A foot pedal releases the tilt lock of a concrete mixer. All sizes are from its pivot, an M8 bolt across a hollow sheet-steel leg.

The leg is 50.6 mm wide inside, and its front face lies 23.2 mm out. Slots in its two front corners let the pedal through. They end 9.8 mm above and 27.1 mm below the pivot at that face, and those ends stop the pedal.

At rest the pedal points outward and 10° down, and it must swing 18° further. A 6 mm lug is welded along the middle of its top, from 24 to 62 mm out and 20 mm above the pivot. A rod pulls up on the lug 46 mm out with up to 130 N.

Someone will stamp on it with 800 N, 130 mm out, in muddy boots. Quantity: 3,000 a year.

The front corners of the leg are open but its middle is not, so the pedal needs two separate ears that join into a tread outside. One 3 mm S235 blank, laser cut and folded into an upside-down channel, gives both.

It is 49.2 mm wide, which leaves 0.7 mm on each side in the leg. The ears reach 13 mm above and below the pivot, which gives the 18° swing between the slot ends. The tread begins 24 mm out, just clear of the leg's face, and ends at 140 mm. Its top is 20 mm above the pivot, where the lug sits.

When stamped on, the ears rest on the slots' lower ends about 33 mm from the pivot. The bending there is 800 × 97 = 78 N·m. The channel is 33 mm deep at that point, so the stress is about 50 MPa. It is highest 24 mm out, where the tread stops and only the two ears, 26 mm deep, run on to the pivot. The bolt holds them down with 800 × 97 / 33 = 2,350 N, which bends them there with 56 N·m and gives about 83 MPa. S235 yields at 235 MPa. Further out the sides taper to 17 mm. The pivot holes are 8.4 mm.

The tread slopes 28° when fully pressed. On smooth sheet a boot would need a friction of tan 28° = 0.53 to stay there, and muddy steel gives only about 0.2, so it could slide off. Three weld beads across the top, 3 mm high and 34 mm long, at 80, 105 and 130 mm out, give the sole edges to catch on. They are laid when the lug is welded on.

The part in CadQuery (millimetres):

```python
"""Pedal. About its pivot; the tread reaches toward -y."""

import cadquery as cq

sheet_t = 3
post_w = 50
channel_in = post_w + 0.6
pedal_l = 140
pedal_top = 20
pedal_tip = 17
pedal_play = 0.7
pedal_w, ear_r, tread_gap = channel_in - 2 * pedal_play, 13, 24  # two ears reach into the leg
pivot_hole = 8.4
bead_l, bead_w, bead_h = 34, 7, 3  # weld beads across the tread hold a muddy boot
bead_at = (80, 105, 130)  # out from the pivot

bend = 2 * sheet_t

channel = (
    cq.Workplane("XY", origin=(0, -pedal_l, -ear_r))
    .box(pedal_w, pedal_l + ear_r, pedal_top + ear_r, centered=(True, False, False))
    .edges("|Y and >Z")
    .fillet(bend)
)
inside = (
    cq.Workplane("XY", origin=(0, -pedal_l, -ear_r))
    .box(pedal_w - 2 * sheet_t, pedal_l + ear_r, pedal_top + ear_r - sheet_t, centered=(True, False, False))
    .edges("|Y and >Z")
    .fillet(bend - sheet_t)
)
outline = (
    cq.Workplane("YZ")
    .polyline([(-pedal_l / 3, -ear_r), (-pedal_l, pedal_top - pedal_tip), (-pedal_l, pedal_top),
               (-tread_gap, pedal_top), (-tread_gap, ear_r), (ear_r, ear_r), (ear_r, -ear_r)])
    .close()
    .extrude(pedal_w, both=True)
    .edges("|X and >Y")
    .fillet(8)
)
pivot = cq.Workplane("YZ").circle(pivot_hole / 2).extrude(pedal_w, both=True)

pedal = channel.cut(inside).intersect(outline).cut(pivot)
for out in bead_at:
    bead = (
        cq.Workplane("YZ", origin=(-bead_l / 2, -out, pedal_top))
        .moveTo(-bead_w / 2, 0)
        .threePointArc((0, bead_h), (bead_w / 2, 0))
        .close()
        .extrude(bead_l)
    )
    pedal = pedal.union(bead)

result = pedal
```
